Top and both flanks of a shielded cage for eight SFP modules on a switch board. Millimetres: x from the cage's rear, y from its middle, z from the upper ports' ceiling toward the board.

- Contents reach y = ±28.375 and x = 63.25.
- Inner walls (y = 0, ±14.25) send 3 x 0.25 tabs up through the top at x = 10, 32, 54, to be folded.
- Separator tabs, 2 x 0.25, pierce the flanks at z = 9.08 and 15.63: x = 33.7, 48.2, 60.2 at -y; 29.7, 44.2, 57.2 at +y. The foremost end flush.
- Connector bosses, at most 3.8 x 2, enter the flanks at (x, z) = (6.9, 7.65), (12.9, 3.75) at -y; (12.9, 7.65), (6.9, 3.75) at +y.
- Floor and rear cover lap the flanks and need catches.
- Panel opening 58.2 x 26 round x = 57.25, to be grounded.
- Board at z = 25.2, with 1.05 plated holes every 8 from x = 19.75 to 51.75.
- 90 N forward on each flank.
- Air holes under 4.
- 100,000 a year.

One folded sheet gives the top and both flanks without corner seams. Hard nickel silver, 0.25 thick, leaves 0.475 to the panel at each side. It is springy, and its cut edges need no plating. A progressive die makes it.

Bosses and tabs stand out sideways, so finished flanks couldn't slide over them. The die leaves the flanks leaning out by 10°, and they are closed at assembly.

Fingers for the panel are lanced from the sheet, 5.2 from root to crest and 0.85 proud. They are rooted near the mouth, so that the opening rides up their slope. The foremost separator tabs lie among them, in close slits 0.3 high.

Small lances, 0.3 proud, catch the floor and the rear cover. Five pins a flank have needle eyes 1.2 wide, 0.15 more than their holes, in which they close; each carries 90 / 5 = 18 N. Vents are 2 mm round holes.

The model, in FreeCAD:

```python
"""Shell. Here z runs from the top's outer face, 0.25 above the ports' ceiling, so the board lies at 25.45."""

import math
import FreeCAD as App
import Part
from FreeCAD import Vector

T, BEND_R = 0.25, 0.3
PORT_W = 14
PORT_H = 8.95
LENGTH, HEIGHT = 63.25, 25.2
PLAY, FIT = 0.05, 0.1  # a side: between faces that locate, and round what only has to go in
PITCH = PORT_W + T
COLUMNS = [(i - 1.5) * PITCH for i in range(4)]
WALLS = [-PITCH, 0, PITCH]
SIDE_Y = 2 * PITCH  # middle of a side wall
MID_Z = HEIGHT / 2
SHELL_X = T + BEND_R
FLOOR_X = 15.1
RIM_Z = HEIGHT - T - BEND_R  # a side's edge under the floor's bend
VENT_D = 2
VENT_STEP = 9
WALL_VENTS = [(x + i * VENT_STEP, z) for x, z, count in [
    (11, 20.9, 5), (15.5, 18.5, 4), (6.5, MID_Z, 6), (20, 6.5, 4), (24.5, 2.5, 4)] for i in range(count)]
NEAR_VENT = (6.5, 18.5)  # the far side lacks it
ROOF_VENTS = [(20 + i * VENT_STEP, y) for i in range(4) for y in (-4, 0, 4)]  # also in the separators
PIN = dict(length=3.2, width=1.2, neck=0.5, beam=0.26)
FIRST_PIN, PIN_PITCH = 11.5, 8
PIN_X = [LENGTH - FIRST_PIN - i * PIN_PITCH for i in range(5)]
SHOULDERS = [(x, 1.7) for x in PIN_X]  # (x, width)
SIDE_SHOULDERS = SHOULDERS[:-1] + [(20.8, 3.8)]
SLIT_W = 0.4
RELIEF_D = 0.55
ROOF_TABS = [(10, 3), (32, 3), (54, 3)]
CORNER_TAB_Z, CORNER_TAB_W = 12.2, 1.6
SIDE_TAB_W = 2
SIDE_TAB_X = {-1: (33.7, 48.2, 60.2), 1: (29.7, 44.2, 57.2)}  # on a separator's -y and +y sides; the last of each is at the mouth
KEY_SLIT_W = 0.3  # between the shell's fingers, a separator's front tabs end flush in close slits
FINGER_X, FINGER_W, FINGER_PITCH, FINGER_RELIEF_D = 62.5, 1.3, 3.9, 0.4
FINGER_LINE = [(0, 0), (-0.3, 0), (-5.2, 0.85), (-6, 0.7)]  # pressed 0.55 by the panel, its tip is still outside the port
FINGER_Y = [y + i * FINGER_PITCH for y in COLUMNS for i in (-1, 0, 1)]
FINGER_Z = [MID_Z + (i - 2.5) * FINGER_PITCH for i in range(6)]
LANCE_W = 1.3
LANCE_L = 1.5
LANCE_LINE = [(0, 0), (-0.3, 0), (-LANCE_L, 0.3)]
FLOOR_LANCE_X, FLOOR_LANCE_Z = (23.6, 40.5, 51.6), 23.2
REAR_LANCE_X, REAR_LANCE_Z = 1.6, (4.9, 18)
FLANGE_END = 55.5
WINDOW_L, WINDOW_H = 4, 2.2
WINDOW_X, WINDOW_Z = (6.9, 12.9), (7.9, 4)
WINDOWS = {side: list(zip(WINDOW_X[::-side], WINDOW_Z)) for side in (-1, 1)}
DECK = MID_Z - T - PORT_H  # from the middle to a port
PLATE_Z = [MID_Z - DECK + T / 2, MID_Z + DECK - T / 2]


def strip(line, width, t=T, r=BEND_R):
    """Bent strip along a middle line of (x, z) points, centred on y = 0."""
    points = [Vector(x, -width / 2, z) for x, z in line]
    ways = [(b - a).normalize() for a, b in zip(points, points[1:])]
    normals = [Vector(-way.z, 0, way.x) * (t / 2) for way in ways]
    # ends of the straight runs between the bends, and the middle of each bend on both faces
    ends = [points[0]]
    bends = []
    for i, corner in enumerate(points[1:-1]):
        before, after = ways[i], ways[i + 1]
        half = before.getAngle(after) / 2
        setback = (r + t / 2) * math.tan(half)
        ends += [corner - before * setback, corner + after * setback]
        middle = corner + (after - before).normalize() * ((r + t / 2) * (1 / math.cos(half) - 1))
        normal = (normals[i] + normals[i + 1]).normalize() * (t / 2)
        bends.append((middle + normal, middle - normal))
    ends.append(points[-1])
    runs = list(zip(ends[::2], ends[1::2], normals))
    # along one face and back along the other
    there = [(a + n, b + n) for a, b, n in runs]
    back = [(b - n, a - n) for a, b, n in reversed(runs)]
    there_bends = [bend[0] for bend in bends]
    back_bends = [bend[1] for bend in reversed(bends)]
    edges = []
    for face, middles, other in [(there, there_bends, back), (back, back_bends, there)]:
        edges.append(Part.makeLine(face[0][0], face[0][1]))
        for previous, middle, (start, end) in zip(face, middles, face[1:]):
            edges.append(Part.Arc(previous[1], middle, start).toShape())
            edges.append(Part.makeLine(start, end))
        edges.append(Part.makeLine(face[-1][1], other[0][0]))
    return Part.Face(Part.Wire(edges)).extrude(Vector(0, width, 0))


def eye(length, width, neck, beam):
    """Needle-eye pin that stands on the origin."""
    r, y = neck / 2, -T / 2
    foot = [Vector(-r, y, 0), Vector(r, y, 0)]
    top = [Vector(-r, y, length - r), Vector(r, y, length - r)]
    outline = Part.Wire([
        Part.makeLine(foot[0], foot[1]),
        Part.makeLine(foot[1], top[1]),
        Part.Arc(top[1], Vector(0, y, length), top[0]).toShape(),
        Part.makeLine(top[0], foot[0]),
    ])
    stem = Part.Face(outline).extrude(Vector(0, T, 0))
    middle = Vector(0, y, length / 2)
    outer, inner = [
        Part.Face(Part.Wire(
            Part.Ellipse(middle + Vector(0, 0, b), middle + Vector(a, 0, 0), middle).toShape()
        )).extrude(Vector(0, T, 0))
        for a, b in [(width / 2, 0.4 * length), (width / 2 - beam, 0.29 * length)]
    ]
    return stem.fuse(outer).cut(inner)


def slit(width):
    """Slit along x for a tab or shoulder, with round reliefs."""
    length = width + 2 * FIT
    return Part.makeBox(length, SLIT_W, T, Vector(-length / 2, -SLIT_W / 2, 0)).fuse(
        [Part.makeCylinder(RELIEF_D / 2, T, Vector(x, 0, 0)) for x in (-length / 2, length / 2)]
    )


def window():
    """Window in a wall, with round reliefs in its upper corners."""
    x, y, z = WINDOW_L / 2, -T, WINDOW_H / 2
    r = RELIEF_D / 2
    outline = Part.Wire([
        Part.makeLine(Vector(-x, y, -z), Vector(x, y, -z)),
        Part.makeLine(Vector(x, y, -z), Vector(x, y, z)),
        Part.Arc(Vector(x, y, z), Vector(x - r, y, z + r), Vector(x - 2 * r, y, z)).toShape(),
        Part.makeLine(Vector(x - 2 * r, y, z), Vector(2 * r - x, y, z)),
        Part.Arc(Vector(2 * r - x, y, z), Vector(r - x, y, z + r), Vector(-x, y, z)).toShape(),
        Part.makeLine(Vector(-x, y, z), Vector(-x, y, -z)),
    ])
    return Part.Face(outline).extrude(Vector(0, 2 * T, 0))


def place(origin, along, out):
    """Placement at the origin with its x along the body and its z out of it."""
    return App.Placement(origin, App.Rotation(along, out.cross(along), out))


def cut_leaves(body, places, line, width, relief=0):
    """Frees a leaf at each place of the body, and bends it to its line."""
    reach = sum(map(math.dist, line, line[1:])) + T
    gap = [Part.makeBox(reach, width + 2 * T, T, Vector(-reach, -width / 2 - T, -T / 2))]
    if relief:
        gap += [Part.makeCylinder(relief / 2, T, Vector(0, side * (width + relief) / 2, -T / 2))
                for side in (-1, 1)]
    leaf = strip(line, width)
    gaps = [piece.transformed(spot.toMatrix()) for spot in places for piece in gap]
    leaves = [leaf.transformed(spot.toMatrix()) for spot in places]
    return body.cut(gaps).fuse(leaves).removeSplitter()


def wall_holes(side):
    """Vents, windows and separator slits of a wall that has a column on this side."""
    vents = WALL_VENTS + [NEAR_VENT] * (side == 1)
    holes = [Part.makeCylinder(VENT_D / 2, 2 * T, Vector(x, -T, z), Vector(0, 1, 0)) for x, z in vents]
    holes += [window().translated(Vector(x, 0, z)) for x, z in WINDOWS[-side]]
    length = SIDE_TAB_W + 2 * PLAY
    for x, width in zip(SIDE_TAB_X[-side], [SLIT_W, SLIT_W, KEY_SLIT_W]):
        holes += [Part.makeBox(length, 2 * T, width, Vector(x - length / 2, -T, z - width / 2))
                  for z in PLATE_Z]
    return holes


# half of the roof and one side
shell = (
    strip([(0, T / 2), (-SIDE_Y, T / 2), (-SIDE_Y, RIM_Z)], LENGTH - SHELL_X)
    .rotated(Vector(0, 0, 0), Vector(0, 0, 1), 90)
    .translated(Vector((SHELL_X + LENGTH) / 2, 0, 0))
)
near_y = -SIDE_Y - T / 2
parts = []
for start, end, top in [(SHELL_X, FLOOR_X - FIT, HEIGHT), (FLANGE_END + FIT, LENGTH, HEIGHT - T),
                        *[(x - w / 2, x + w / 2, HEIGHT) for x, w in SIDE_SHOULDERS]]:
    parts.append(Part.makeBox(end - start, T, top - RIM_Z, Vector(start, near_y, RIM_Z)))
parts += [eye(**PIN).translated(Vector(x, -SIDE_Y, HEIGHT)) for x in PIN_X]
parts.append(Part.makeBox(SHELL_X, T, CORNER_TAB_W, Vector(0, near_y, CORNER_TAB_Z - CORNER_TAB_W / 2)))
shell = shell.fuse(parts).removeSplitter()

# fingers on the side and the roof, and lances for the floor and the rear cover
out = Vector(0, -1, 0)
shell = cut_leaves(shell, [place(Vector(FINGER_X, -SIDE_Y, z), Vector(1, 0, 0), out) for z in FINGER_Z],
                   FINGER_LINE, FINGER_W, FINGER_RELIEF_D)
shell = cut_leaves(shell, [place(Vector(FINGER_X, y, T / 2), Vector(1, 0, 0), Vector(0, 0, -1))
                           for y in FINGER_Y if y < 0],
                   FINGER_LINE, FINGER_W, FINGER_RELIEF_D)
shell = cut_leaves(shell, [place(Vector(x, -SIDE_Y, FLOOR_LANCE_Z), Vector(0, 0, 1), out) for x in FLOOR_LANCE_X]
                   + [place(Vector(REAR_LANCE_X, -SIDE_Y, z), Vector(-1, 0, 0), out) for z in REAR_LANCE_Z],
                   LANCE_LINE, LANCE_W)
shell = shell.fuse(shell.mirror(Vector(0, 0, 0), Vector(0, 1, 0))).removeSplitter()

for side in (-1, 1):
    shell = shell.cut([hole.translated(Vector(0, -side * SIDE_Y, 0)) for hole in wall_holes(side)])

shell = shell.cut([Part.makeCylinder(VENT_D / 2, T, Vector(x, column + y, 0))
                   for column in COLUMNS for x, y in ROOF_VENTS])
for x, width in ROOF_TABS:
    shell = shell.cut([slit(width).translated(Vector(x, y, 0)) for y in WALLS])

result = shell.removeSplitter()
Part.show(result)
```
